A glider's tapering rear body needs a cross frame that keeps its four 6 mm skins in shape and carries the front end of the equipment tray.

Take the frame's front face and the body's centre as datum. There the skins' inner faces are 635.8 mm apart sideways and 505.8 mm apart in height. All four close in by 16 degrees toward the rear, and are glued on.

The tray is 256 mm wide and 9 mm thick, its underside lies 10 mm below centre, and it carries under 1 kg of electronics. It reaches through to the frame's front face. Leads and hoses pass above it, up to 110 mm over its top and 115 mm to either side. Corner strips, 20 mm square, butt against the rear face in all four corners.

It stays dry inside the body. One per glider, 100 a year; keep it light, as it sits far behind the wing.

Four sloping skins need a glued edge all round, so the frame is routed from 12 mm plywood and its edge is bevelled to 16 degrees. It measures 635.5 x 505.5 mm in front and about 7 mm less each way at the rear. That leaves roughly 0.15 mm a side for glue.

Most of the middle is cut away, because weight this far aft upsets the balance. Two windows, both 520 mm wide, leave a crossbar 40 mm deep between them. The bar's top edge lies 10 mm below centre, exactly where the tray's underside comes, so the tray rests on it and is glued there.

The upper window is 200 mm high and passes all leads and hoses. The lower one, 150 mm high, only saves weight. The rim that remains is at least 49 mm wide, which gives the corner strips a full seat. Corners of 30 mm radius keep cracks from starting.

The part in build123d (millimetres):

```python
"""Mid frame."""

from functools import cache
from math import cos, radians, tan
from build123d import *

glue_gap = 0.1
ply = 6  # the body's skins
half_width, height = 370, 610
mid = height / 2
frame_t = 18
former_t = 12
knee_y = 1930
taper = 16
slope, skin_in = tan(radians(taper)), ply / cos(radians(taper))
stern_y = 2420
cleat_l = 300
mid_frame_y = stern_y - frame_t - cleat_l - former_t
window_sill = -10


def closed_in(y):
    """How far the boat tail's faces have closed in at a station behind the knee."""
    return (y - knee_y) * slope


def bevelled_outlines(y, thick, skins):
    """Front and rear outline of a frame inside so many skins of the boat tail."""
    inset = [closed_in(y + z) + skins * skin_in + 1.5 * glue_gap for z in (0, thick)]
    return [Face.make_rect(2 * (half_width - i), 2 * (mid - i), Plane.XY.offset(z)) for i, z in zip(inset, (0, thick))]


@cache
def make_mid_frame():
    with BuildPart() as frame:
        loft(bevelled_outlines(mid_frame_y, former_t, 1), ruled=True)
        with BuildSketch():
            with Locations((0, window_sill - 115)):
                RectangleRounded(520, 150, 30)
            with Locations((0, window_sill + 100)):
                RectangleRounded(520, 200, 30)
        extrude(amount=former_t, mode=Mode.SUBTRACT)
    return frame.part


result = make_mid_frame()
```
